Large gear under a turning bottle rack in a serving robot that works close to guests, so it should run quietly and without grease. Datum: underside of the rack's floor, on the rack's axis, depths downward.

- It fixes to the floor, a 6 mm acrylic disc with three 4.5 mm holes on a 63 mm circle. M4 × 16 button screws come from above.
- A knurled steel hub, 12.09 mm across, runs through its centre and must be held for good.
- The pinion is aluminium: 20 teeth, module 1, 20° pressure angle, axis 60 mm away, teeth from 1 to 9.5 mm deep.
- The rack must turn at one fifth of the pinion's speed, 15 rpm at most.
- Torque on the rack: up to 1.5 N m, both ways.
- Fixed screw heads lie 15 mm below the floor.
- We need one each year.

One fifth of the speed from a 20-tooth pinion takes 100 teeth, and module 1 then fits the 60 mm centres. Acetal runs quietly and dry against aluminium. The gear is a slice of rod, turned, reamed and hobbed.

The tooth force is 1.5 / 0.05 = 30 N. Over the 8.5 mm that meets the pinion, the root sees about 30 / (8.5 × 0.45) = 8 MPa, low for acetal. The teeth are thinned by 0.1 mm for backlash.

At 10 mm thick the gear covers the whole pinion face and stays 5 mm above the fixed screw heads. The thickness also serves the fastening: the M4 screws reach 10 mm below the floor, so the holes are tapped right through and every thread is used. Each screw carries 1.5 / 0.0315 / 3 = 16 N. The 12 mm bore grips the knurled hub by 0.09 mm.

CAD program (CadQuery, mm):

```python
"""Rack gear. Its underside is at z = 0, z points up, and the underside of the rack's floor is at z = 10."""

from math import acos, cos, degrees, pi, radians, sin, tan
import cadquery as cq

MODULE = 1
GEAR_TEETH = 100
BACKLASH = 0.1
GEAR_T, GEAR_SCREW_R, GEAR_SCREW_ANGLE = 10, 31.5, 307
HUB_D = 12


def polar(r, angle):
    return r * cos(radians(angle)), r * sin(radians(angle))


def ring(r, count, start=0):
    return [polar(r, start + k * 360 / count) for k in range(count)]


def gear_outline(teeth):
    """Involute teeth of 20 degrees, one of them on +x."""
    pitch_r = MODULE * teeth / 2
    base_r, tip_r, root_r = pitch_r * cos(radians(20)), pitch_r + MODULE, pitch_r - 1.25 * MODULE
    involute = lambda r: tan(acos(min(base_r / r, 1))) - acos(min(base_r / r, 1))
    half = lambda r: degrees((pi * MODULE / 2 - BACKLASH) / (2 * pitch_r) + involute(pitch_r) - involute(r))
    outline = cq.Workplane("XY").moveTo(*polar(root_r, half(root_r) - 360 / teeth))
    for k in range(teeth):
        mid = k * 360 / teeth
        outline = (
            outline.lineTo(*polar(root_r, mid - half(root_r)))
            .threePointArc(polar(pitch_r, mid - half(pitch_r)), polar(tip_r, mid - half(tip_r)))
            .lineTo(*polar(tip_r, mid + half(tip_r)))
            .threePointArc(polar(pitch_r, mid + half(pitch_r)), polar(root_r, mid + half(root_r)))
        )
    return outline.close()


GEAR_SCREWS = ring(GEAR_SCREW_R, 3, GEAR_SCREW_ANGLE)

result = (
    gear_outline(GEAR_TEETH)
    .extrude(GEAR_T)
    .faces(">Z")
    .workplane(origin=(0, 0, 0))
    .hole(HUB_D)
    .pushPoints(GEAR_SCREWS)
    .hole(4)
)
```
